- The washable cloth that scrubs the glass under a robot held on by suction. Air is drawn through it.
- Datum: the pad ring's axis and its flat underside, z = 0.
- Ring: 141 mm outside, 10.5 mm high, with a rounded rim of 5.25 mm radius. Thirty studs, 0.8 mm high, stand under it on a 60 mm radius. Its bore is 102 mm, and the disc that turns with it there ends 1 mm above the ring's underside.
- Above the ring: a turning flange of 112 mm diameter, up to z 12.5 mm, and the fixed belly at z 16 mm.
- A second pad of the same size turns 150 mm away, axis to axis.
- A 2 mm elastic cord, 300 mm loop, is available.
- It turns at 70 rpm, wet, with 0.95 N m of drag, and comes off without tools.
- 120,000 a year for new robots.

The cloth has to come off for washing yet not slip on its ring. It is therefore a bonnet: a round of microfibre pile, drawn over a last of the ring's shape and trimmed, with the elastic sewn under its edge.

The pile is 4 mm thick. Round the 141 mm ring that makes 149 mm, which leaves 1 mm to the next pad. Fluffed-up pile will brush there, and I accept that for the wider sweep.

The cloth covers the whole underside, so the air passes through the fabric. Only the band under the ring is pressed on the glass and scrubs; across the 102 mm bore the cloth is loose, and the suction can lift it 1 mm, up to the disc. The hem curls over the ring's top and leaves an opening of 116 mm, so that cloth and cord clear the flange all round. Its edge rises over the cord and is drawn smooth, up to z 14.5 mm, 1.5 mm under the belly, but a flat round has to gather there: it reaches 65.25 + 16.5 + 7.25 = 89 mm from its centre, so an edge of 559 mm goes into 364 mm. That would bunch the 4 mm pile to about 6.1 mm, or 8.1 mm with the cord, where 5.5 mm is free, and the hem would rub on the belly. The cloth over the ring's top is therefore sheared to 2 mm, which takes 5.1 mm with its gathers and the cord and leaves 0.4 mm. The edge isn't turned over the cord, as a second layer would add 3.1 mm. The full pile starts again on the rim, where it gathers to 4.9 mm. The ring's studs press into the cloth and take it round.

The model, in build123d:

```python
"""Pad. z = 0 is its wiping face, 4 mm below the ring's underside. The hem's gathers are drawn smooth."""

from math import radians, tan
from build123d import *

DRAFT = 0.7
PAD_R, PAD_H, CLOTH, HEM_R = 74.5, 18.5, 4, 58  # the pile is drawn as an even layer
RING_TOP = PAD_H - CLOTH
HEM_CLOTH = 2  # sheared over the ring's top, so that gathers and cord clear the belly


def section(*points):
    """A face in the XZ plane through (x, z) corners."""
    return Face(Wire.make_polygon([(x, 0, z) for x, z in points]))


def turned(*points):
    """A body of revolution about z through (radius, z) corners."""
    return Solid.revolve(section(*points), 360, Axis.Z)


def post(d, z0, z1, angle=DRAFT):
    """A round post of diameter d at z0 that widens toward z1."""
    return turned((0, z0), (d / 2, z0), (d / 2 + abs(z1 - z0) * tan(radians(angle)), z1), (0, z1))


def rect(x0, x1, y0, y1, radius=0):
    face = Face(Wire.make_polygon([(x0, y0), (x1, y0), (x1, y1), (x0, y1)]))
    return face.fillet_2d(radius, face.vertices()) if radius else face


def pad_section(inset, inner_r):
    """Half the pad's section, so far inside the pile, from inner_r out to the rolled rim."""
    r = PAD_H / 2 - inset
    with BuildSketch(Plane.XZ) as profile:
        with Locations((PAD_R - PAD_H / 2, PAD_H / 2)):
            Circle(r)
        add(rect(inner_r, PAD_R - PAD_H / 2, inset, PAD_H - inset))
    return profile.sketch


def pad_last():
    """The room inside the pad, which opens through the elastic hem."""
    r = CLOTH + 0.8
    with BuildPart() as last:
        revolve(pad_section(CLOTH, 0), Axis.Z)
        add(post(2 * (HEM_R + r), RING_TOP, RING_TOP + r, 0))
        with Locations((0, 0, RING_TOP + r)):
            Torus(HEM_R + r, r, mode=Mode.SUBTRACT)
    return last.part


def sheared_section():
    """Half the section of what is sheared off the pile, from the hem's curl out to the rim."""
    r = CLOTH + 0.8  # the curl's, as in the last
    with BuildSketch(Plane.XZ) as profile:
        with Locations((HEM_R + r, RING_TOP + r)):
            Circle(r - HEM_CLOTH)
        add(rect(HEM_R + r, PAD_R - PAD_H / 2 + 1, RING_TOP + HEM_CLOTH, RING_TOP + r))
    return profile.sketch


with BuildPart() as pad:
    revolve(pad_section(0, 0), Axis.Z)
    add(pad_last(), mode=Mode.SUBTRACT)
    revolve(sheared_section(), Axis.Z, mode=Mode.SUBTRACT)

result = pad.part
```
